The rotating cap of a small outrunner links shaft, magnet ring and propeller at up to 72,000 rpm. Each drone has four, so 6,000 a year are needed. Heights are from the motor's mounting face.

- Shaft: a 2.02 mm seat from 6.2 to 8.9 mm, pressed in.
- Steel ring: 12.6 mm bore, 13.5 mm outside, from 2.7 to 6.5 mm, pressed on.
- Twelve magnets, 2.35 mm wide, are glued in the ring from 3.0 to 5.2 mm and must be evenly spaced.
- Fixed parts inside: a stator core 10 mm across up to 5.1 mm, coils up to 5.7 mm high within a 4.5 mm radius, and a bearing tube 5 mm across up to 6.2 mm.
- The propeller's hub, 7 mm across, rests on top at 8.9 mm.
- Sand and grass should stay out from above.
- Light, and close to balance as made.

Balance at 72,000 rpm decides how this is made. Shaft bore, spigot and hollow are turned in one chucking, so they share an axis. 7075 aluminium keeps it light.

The roof is a closed cone, with no vents for sand to fall through, and ends in a 6.6 mm land under the propeller's hub. A rim at 6.5 mm stops the steel ring. Below it a 12.63 mm spigot holds the ring 0.03 mm tight.

The spigot's lower edge has twelve milled slots, 2.38 mm wide and 0.6 mm deep. Each takes the top of one magnet, which spaces them without a jig and sets their height at 5.2 mm.

Inside, the hollow clears the stator core by 0.7 mm all round, clears the coils and leaves 1 mm above the bearing tube. A ring-shaped pocket up to 7.9 mm lightens the roof. It is as wide as the slots. It leaves a hub round the shaft with 1.7 mm of bore to press on.

CAD program (FreeCAD, mm):

```python
"""Bell."""

import FreeCAD as App
import Part
from FreeCAD import Vector

RING_PRESS = 0.03
MAGNETS = 12
COMB_H, COMB_SLOT = 0.6, 2.38  # teeth on the bell's spigot space the magnets
BELL_D, RING_BORE, RING_Z, RING_H, SPIGOT_H = 13.5, 12.6, 2.7, 3.8, 1.3
BELL_Z = RING_Z + RING_H
COMB_Z = BELL_Z - SPIGOT_H - COMB_H
BELL_TOP, BELL_LAND_D, BELL_RIM, BELL_ROOF, BELL_ROOF_D = 8.9, 6.6, 0.2, 7.2, 6.0
BELL_POCKET_R, BELL_POCKET_TOP = 2.8, 7.9
SHAFT_SEAT_D = 2.0


def turned(profile):
    """A half section (radius, z), standing in the XZ plane to be revolved."""
    points = [Vector(r, 0, z) for r, z in profile]
    return Part.Face(Part.makePolygon(points + points[:1]))


BELL_INSIDE = [(BELL_ROOF_D / 2, BELL_ROOF), (RING_BORE / 2 - 0.6, BELL_Z - 0.1), (RING_BORE / 2 - 0.6, COMB_Z)]

spigot = (RING_BORE + RING_PRESS) / 2
bell = turned([(SHAFT_SEAT_D / 2, BELL_ROOF), *BELL_INSIDE, (spigot - 0.1, COMB_Z), (spigot, COMB_Z + 0.3), (spigot, BELL_Z), (BELL_D / 2, BELL_Z),
               (BELL_D / 2, BELL_Z + BELL_RIM), (BELL_LAND_D / 2, BELL_TOP), (SHAFT_SEAT_D / 2, BELL_TOP)]).revolve(Vector(0, 0, 0), Vector(0, 0, 1), 360)

# A slot for each magnet
slot = Part.makeBox(2, COMB_SLOT, COMB_H, Vector(spigot - 1, -COMB_SLOT / 2, COMB_Z))
for k in range(MAGNETS):
    bell = bell.cut(slot.rotated(Vector(0, 0, 0), Vector(0, 0, 1), k * 360 / MAGNETS))

# A ring-shaped pocket, as wide as the slots, lightens the roof
pocket_h = BELL_POCKET_TOP - BELL_Z
pocket = Part.makeCylinder(BELL_POCKET_R + COMB_SLOT / 2, pocket_h, Vector(0, 0, BELL_Z))
pocket = pocket.cut(Part.makeCylinder(BELL_POCKET_R - COMB_SLOT / 2, pocket_h, Vector(0, 0, BELL_Z)))
bell = bell.cut(pocket)

result = bell
Part.show(result)
```
